- Lets users fix their own equipment anywhere along a robot's deck without drilling.
- It lies on a sheet lid whose flat top is 570 long. Datum: the lid's middle.
- Screws come up through the 2.5 mm lid at −200, 0 and 200 along its length: M6 × 10.
- A camera bridge of 2.5 mm sheet stands on top, held by the same screws at −168 and −236.
- The nuts for both are 11 wide, 19 long and 4.2 high.
- The payload is 111 N, at worst all on the end of one rail.
- Outdoors, in rain. Two per robot, 300 a year.

"Anywhere" rules out a row of holes, so this is T-slot profile: a nut slides to any point, from above, below or the side. Bought 6063 extrusion only has to be sawn, which costs no tooling and stands the weather.

I take the common 25.4 mm square section. Its 6.5 mm slots pass an M6 screw and leave the 11 mm nut about 2 mm of lip on each side. The slot is 8.2 deep, and an M6 × 10 screw through 2.5 mm sheet enters 7.5, so it doesn't bottom.

Strength is no issue. At the rail's end, 76 mm past the last screw, the full payload gives at most 111 N × 76 mm = 8.4 N m. Even the 9 mm core alone, less its bore, would see only 74 MPa.

A length of 552 stays 9 mm inside the lid's flat at each end.

CAD program (CadQuery, mm):

```python
"""Rail. Its length runs along z, with z = 0 at the middle of the lid's length; the section is centred on x = y = 0."""

import math
import cadquery as cq

RAIL = 25.4
RAIL_L = 552
SLOT_W, SLOT_LIP, SLOT_ROOM, RAIL_CORE, RAIL_WEB, RAIL_BORE, RAIL_CORNER = 6.5, 2.2, 14.6, 9, 2.3, 5.2, 1.6
RAIL_LINES, RAIL_LINE_W, RAIL_LINE_DEPTH = (6, 9), 0.8, 0.3


def rail_outline():
    """Corners (x, y, radius) of the T-slot section, one face after the other."""
    face, lip, core, web = RAIL / 2, RAIL / 2 - SLOT_LIP, RAIL_CORE / 2, RAIL_WEB / math.sqrt(2)
    half = [(core, core - web, 0.5), (SLOT_ROOM / 2 + web, SLOT_ROOM / 2, 0.5), (lip, SLOT_ROOM / 2, 0.5), (lip, SLOT_W / 2, 0.6), (face, SLOT_W / 2, 0.6)]
    for line in RAIL_LINES:
        half += [(face, line - RAIL_LINE_W / 2, 0), (face - RAIL_LINE_DEPTH, line, 0), (face, line + RAIL_LINE_W / 2, 0)]
    side = [(x, -y, r) for x, y, r in half[::-1]] + half + [(face, face, RAIL_CORNER)]
    return [(x * c - y * s, x * s + y * c, r) for c, s in ((1, 0), (0, 1), (-1, 0), (0, -1)) for x, y, r in side]


def at_corner(edge, points):
    """True if the lengthwise edge stands on one of the points (x, y)."""
    center = edge.Center()
    return any(math.dist((center.x, center.y), point) < 0.01 for point in points)


corners = rail_outline()
rail = cq.Workplane("XY").polyline([(x, y) for x, y, _ in corners]).close().extrude(RAIL_L / 2, both=True)
for radius in sorted({r for _, _, r in corners if r}):
    points = [(x, y) for x, y, r in corners if r == radius]
    rail = rail.edges("|Z").filter(lambda e: at_corner(e, points)).fillet(radius)
rail = rail.faces(">Z").workplane(origin=(0, 0, 0)).hole(RAIL_BORE)

result = rail
```
